- Hinge pin for the leg joints of a walking robot; ten a year.
- Layers, measured from the pin's middle and the same on both sides:
  - the middle piece, 2 to 2.5 mm thick in all, rocks on the pin in a 3.4 mm hole and needs 0.15 mm free on each side
  - next, a 2 mm thick wooden stick with a 2.1 mm hole, fixed to the pin; its lead-in may open the hole to 2.7 mm on the face toward the middle
  - outermost, a bead 5 mm long, bored 2.1 mm, in which the pin must end.
- The two sticks must keep their distance by themselves, with no gauge at assembly.
- Load: 12 N across the middle piece at a motor stall.

The pin has to space the sticks as well as carry the joint, so I give it a collar. It is 2.8 mm long: the 2.5 mm middle piece plus 0.15 mm on each side. The sticks seat against its faces, and the middle piece can't be pinched.

The collar is 3.2 mm across, which gives 0.2 mm of play in the 3.4 mm hole. It also covers the 2.7 mm lead-in with a ring 0.25 mm wide. The load on a 2 mm middle piece is 12 / (3.2 x 2) = 1.9 MPa, low enough for a wooden board.

Both ends are turned down to 2 mm from bright C45 bar of the collar's size. The corners at the collar must be sharp for the sticks to seat, so a fine-nosed tool cuts them.

At 16 mm overall, each end stops 0.4 mm inside its bead. Chamfers of 0.3 mm help it into the holes.

CAD program (FreeCAD, mm):

```python
"""Pin."""

import FreeCAD as App
import Part
from FreeCAD import Vector

PLATE_T = 2.5  # the middle piece at its thickest, a fibreboard plate
PIN_D = 2
SIDE_PLAY = 0.15  # free on each side of the thickest middle piece, set by the collar
LEAD_IN = 0.3
COLLAR_D, COLLAR_L = 3.2, PLATE_T + 2 * SIDE_PLAY  # the middle of a leg's pin, which spaces the sticks and carries the plate
PIN_L = 16


def rod(diameter, length):
    piece = Part.makeCylinder(diameter / 2, length, Vector(0, 0, -length / 2))
    rims = [e for e in piece.Edges if isinstance(e.Curve, Part.Circle)]
    return piece.makeChamfer(LEAD_IN, rims)


collar = Part.makeCylinder(COLLAR_D / 2, COLLAR_L, Vector(0, 0, -COLLAR_L / 2))
pin = rod(PIN_D, PIN_L).fuse(collar).removeSplitter()

result = pin
Part.show(result)
```
